A small pulley guides the lead to a stacker's forks. It needs a hanger under the mast's top plate, on one side of the pulley only.

Datum: the pulley's axis, and the hanger's face toward the pulley. The top plate's underside is 135 mm above the axis. The pulley runs on a stub whose peg, 23.9 × 11, enters the hanger; the stub's 44 mm collar bears on the face. The pulley's middle is 27 from that face.

The chain and lead pull down with less than 100 N. At full lift the carriage comes past, from 20 to 40 below the axis, and leaves 19 mm behind the datum face. The mast jolts on bad floors. 200 are needed a year.

The load is tiny: 100 N at 27 mm is 2.7 N m. Thickness is therefore set by the joint. In 12 mm plate the 11 mm peg ends 1 mm below the far face, where it can be welded, and 7 mm remain to the passing carriage.

The hanger is one flat laser-cut piece of S355, welded to the top plate of the same steel. A bent bracket would add a fold and gain nothing. It is 90 wide at the top, for a long weld that resists jolts fore and aft, and tapers toward the bottom. There it ends 28 below the axis with 22 mm corners, enough to back the stub's 44 mm collar.

The 24 mm hole is drilled, because the peg's fit sets where the pulley runs.

The part in CadQuery (millimetres):

```python
"""Pulley cheek."""

import cadquery as cq

CHANNEL_T = 12
HEAD_Z = 2345
PULLEY_Z = 2210

drop = HEAD_Z - PULLEY_Z
bore = 24
t = CHANNEL_T

cheek = (
    cq.Workplane("XY")
    .polyline([(-45, drop), (-28, -28), (28, -28), (45, drop)])
    .close()
    .extrude(t)
    .edges("|Z")
    .edges("<Y")
    .fillet(22)
    .faces(">Z")
    .workplane(origin=(0, 0, 0))
    .hole(bore)
)

result = cheek
```
